While an operator loads a cassette elevator, its swinging base must stay locked. A solenoid drops this pin into a fixed socket, and lifts it before the base turns.

Heights are from the socket's top, in the locked position.

- Socket: bore 8.1, 8 deep, with a 0.8 mm chamfer at its mouth.
- Guide on the swinging side: bore 8.2, starting 1 above the socket.
- Solenoid plunger: its end is 12.26 above the socket, with an M4 thread 7 deep. It lifts 6 mm.
- A sensor flag, 0.76 thick with a 4.2 hole, must be clamped against the plunger's end.
- Side load: 267 N, from a careless 100 N push on the machine's outer corner.
- The pin goes in last, from below, through the guide.
- Cleanroom air, no lubricant on view; 200 a year.

Both bores call for an 8 mm pin. It enters the socket by 5 mm, so a 6 mm lift clears it by 1. The first 2 mm taper to 6 mm diameter and find the socket when the base stops slightly off.

About 2.2 mm of full diameter then bears below the socket's chamfer: 267 / (2.2 x 8) = 15 MPa, which is light for stainless 303. The alloy turns cleanly and needs no coating that could rub off.

The upper end steps down to an M4 stud, 6.5 long. Its shoulder clamps the flag against the plunger, and 5.7 mm reach into the plunger, about 4.4 of them threaded. A relief groove just above the flag lets the thread run out, so that the joint closes fully.

Only the tip can be reached once the pin is in its guide. A slot 1.6 wide and deep across it takes a screwdriver.

The model, in FreeCAD:

```python
"""Lock pin."""

import FreeCAD as App
import Part
from FreeCAD import Vector

PLATE = 9.5
SHEET_THIN = 0.76
PITCH = {2.5: 0.45, 3: 0.5, 4: 0.7, 5: 0.8, 6: 1, 8: 1.25, 12: 1.75}
RELIEF = {0.5: (0.8, 1.3), 0.7: (1.1, 1.3), 0.8: (1.3, 1.5), 1: (1.6, 2)}  # by pitch: under the thread's diameter, width
MOUNT_Z = 157.5
MOUNT_TOP = MOUNT_Z + PLATE
SOCKET_H = 17
LOCK_PIN_D = 8
LOCK_PIN_IN = 5
LOCK_STUD_L = 6.5
LOCK_PIN_Z, LOCK_FLAG_Z = MOUNT_TOP + SOCKET_H, 195.5
LOCK_SLOT = 1.6


def turned(*profile):
    """Revolves a profile of (diameter, z) about the z axis."""
    points = [Vector(d / 2, 0, z) for d, z in profile]
    face = Part.Face(Part.makePolygon(points + points[:1]))
    return face.revolve(Vector(0, 0, 0), Vector(0, 0, 1), 360)


def relief(d, shoulder, toward):
    """The groove in which an outside thread runs out; the thread lies above (1) or below (-1) it."""
    under, width = RELIEF[PITCH[d]]
    return turned((d - under, shoulder), (d + 0.1, shoulder),
                  (d + 0.1, shoulder + toward * width), (d - under, shoulder + toward * width))


top = LOCK_FLAG_Z - LOCK_PIN_Z
pin = turned((0, -LOCK_PIN_IN), (LOCK_PIN_D - 2, -LOCK_PIN_IN), (LOCK_PIN_D, 2 - LOCK_PIN_IN), (LOCK_PIN_D, top),
             (4, top), (4, top + LOCK_STUD_L - 0.5), (3, top + LOCK_STUD_L), (0, top + LOCK_STUD_L))
pin = pin.cut(relief(4, top + SHEET_THIN, 1))
slot = Part.makeBox(LOCK_PIN_D, LOCK_SLOT, LOCK_SLOT,
                    Vector(-LOCK_PIN_D / 2, -LOCK_SLOT / 2, -LOCK_PIN_IN))  # for a screwdriver
pin = pin.cut(slot)

result = pin.removeSplitter()
Part.show(result)
```
